Each of the two outlets of an oil-sealed vacuum pump needs a non-return valve that the gas pushes open up to 95 times a second and that shuts by itself, under warm mineral oil carrying some water. It lies on a flat iron face with an M4 thread, and the 5 mm outlet is centred 22 mm straight below that thread; a stiff retainer under the same screw presses flat to 7 mm below the thread, then leans away at 5° to limit the opening, while walls leave a strip 12 mm wide that ends 5.5 mm below the outlet's centre. Shut, the valve holds 1.5 bar against vacuum, and we need 8,000 a year.

A flat reed does this without a hinge or separate spring. I cut it by laser from 0.3 mm stainless 301 spring strip, which stands the water, and tumble it, because a burr would hold it off its seat.

The 9 mm head covers the 5 mm outlet with 2 mm to spare all round. At the outlet the retainer allows 15 × tan 5° = 1.3 mm of lift. That opens π × 5 × 1.3 = 20 mm² round the edge, as much as the hole itself.

Bent that far, the strip sees about 1.5 × 190,000 × 0.3 × 1.3/15² = 490 MPa. Strip of 0.5 mm would see over 800 MPa, too much for so many strokes; life at 0.3 mm is still to be tested. The neck is 4 mm wide, so full lift takes less than half the force of a 9 mm strip. It starts 5 mm from the screw, under the retainer's flat, so the corners there, rounded to 1 mm, lie outside the bending length.

The part in FreeCAD (millimetres):

```python
"""Exhaust flap."""

import math

import FreeCAD as App
import Part
from FreeCAD import Vector

FLAP_L = 22
FLAP_T = 0.3
FLAP_W = 9
FLAP_NECK = 4
SCREW_HOLE = 4.5

x_neck = FLAP_NECK / 2
x_flap = FLAP_W / 2
y_head = (FLAP_W + 1) / 2
# where the neck runs into the round end
y_neck = -FLAP_L + math.sqrt(x_flap**2 - x_neck**2)

sides = Part.makePolygon([
    Vector(x_neck, y_neck, 0),
    Vector(x_neck, -y_head, 0),
    Vector(x_flap, -y_head, 0),
    Vector(x_flap, y_head, 0),
    Vector(-x_flap, y_head, 0),
    Vector(-x_flap, -y_head, 0),
    Vector(-x_neck, -y_head, 0),
    Vector(-x_neck, y_neck, 0),
])
round_end = Part.Arc(
    Vector(-x_neck, y_neck, 0),
    Vector(0, -FLAP_L - x_flap, 0),
    Vector(x_neck, y_neck, 0),
).toShape()
outline = Part.Wire(sides.Edges + [round_end])

flap = Part.Face(outline).extrude(Vector(0, 0, FLAP_T))
corners = [e for e in flap.Edges if e.BoundBox.ZLength > FLAP_T / 2]
flap = flap.makeFillet(1, corners)
flap = flap.cut(Part.makeCylinder(SCREW_HOLE / 2, FLAP_T + 2, Vector(0, 0, -1)))

result = flap
Part.show(result)
```
